Three identical posts hold the weapon deck of a combat robot above its base plate, so we need three a year.

The base plate is 5 mm thick and the deck 6 mm. The faces they turn to each other are 101 mm apart. Both plates have 9 mm holes for M8 x 20 button-head screws, in line at each post.

When the weapon takes its worst blow, the deck is pushed sideways with 3.8 kN. Count on 1.3 kN at the top of each post, from any direction, and don't rely on the deck to keep the top square. A belt and a large pulley run close by, so keep each post within 24 mm across. Mass matters.

Treated as a cantilever, each post sees 1.3 kN x 101 mm = 131 N m at its foot. The post's own weak section is there, round the tapped hole. At 20 mm diameter with an 8 mm hole, the section modulus is 765 mm³ and the stress 172 MPa. Aluminium 6061-T6 yields at about 276. A 16 mm post would reach some 350 MPa and bend.

So it is a plain 20 mm round, faced to 101 mm on the lathe and chamfered 0.5 mm at both ends. Facing sets the length, which keeps the deck level on its three posts.

Each end has a blind M8 hole 22 mm deep. The screws reach 15 mm in at the foot and 14 mm at the deck, clear of the thread's end. Both ends are alike, so a post can't be fitted upside down.

The post is strong enough, but its foot joint alone is not. Inside the chamfer the foot bears on a ring 19 mm across, round the plate's 9 mm hole. It starts to lift once the moment passes the screw's pull times 2.9 mm, so 131 N m would take 45 kN, and even a full-strength M8 screw of class 10.9 breaks at about 38. Through so small a foot, the moment also stresses the 5 mm base plate, of the same aluminium, to 0.95 x 131 000 / (9.5 x 5²) = some 520 MPa, nearly twice its yield. So the designers of the deck and the base plate are asked to brace one to the other with three diagonals of 8 mm steel rod, clear of the belt and pulley and screwed on through holes of their own. Seen from above, one points at the weapon's axis and the other two run square to it, one on either side of that axis, so that the blow can't turn the deck either. At 45° each must take up to 3.8 kN x 1.41 = 5.4 kN, push or pull, so that the posts no longer carry the blow in bending. That is 107 MPa in the rod, which at 143 mm long buckles only at some 20 kN. Each diagonal meets the deck beside a post, which takes the 3.8 kN up or down that comes with it. Even two at one post push or pull it with less than 30 MPa. Screwed on some 18 mm from the post's middle, each in line with its own run, they also bend it with up to 3.8 kN x 18 mm = 68 N m, or 89 MPa more. That makes less than 120 MPa, so the posts stay as they are. The plates need more. The base plate is pushed up at the post and down at the diagonal's foot, 101 mm away, or the reverse. That bends it to about 6 x 0.28 x 3800 / 5² = 255 MPa, close to its yield even before its holes and openings count. The deck must bear its share of the 68 N m. So both designers are also asked to stiffen their plates with ribs at the diagonals' ends, sized for these loads. The robot mustn't fight until the diagonals and the ribs are in.

CAD program (CadQuery, mm):

```python
"""Pillar."""

import cadquery as cq

PITCH = {3: 0.5, 4: 0.7, 5: 0.8, 6: 1, 8: 1.25}
LEAD_IN, DRILL_POINT = 0.5, 0.6  # a drill's point, in radii
BASE_Z, BASE_T = 15, 5
FLOOR_Z = BASE_Z + BASE_T
COLUMN_Z = 127
END_BORE = 22
DECK_T = 6
DECK_Z = COLUMN_Z - DECK_T
PILLAR_D = 20
PILLAR_L = DECK_Z - FLOOR_Z


def blind_hole(d, depth):
    """A tapped hole down from z = 0, which ends in the tap drill's point."""
    core = (d - PITCH[d]) / 2
    return (
        cq.Workplane("XZ")
        .polyline([(0, 0), (d / 2, 0), (d / 2, 1.5 * PITCH[d] - depth), (core, 1.5 * PITCH[d] - depth), (core, -depth),
                   (0, -depth - core * DRILL_POINT)])
        .close()
        .revolve(360, (0, 0, 0), (0, 1, 0))
    )


hole = blind_hole(8, END_BORE)
pillar = (
    cq.Workplane("XY")
    .circle(PILLAR_D / 2)
    .extrude(PILLAR_L)
    .edges("%CIRCLE")
    .chamfer(LEAD_IN)
    .cut(hole.translate((0, 0, PILLAR_L)))
    .cut(hole.mirror("XY"))
)

result = pillar
```
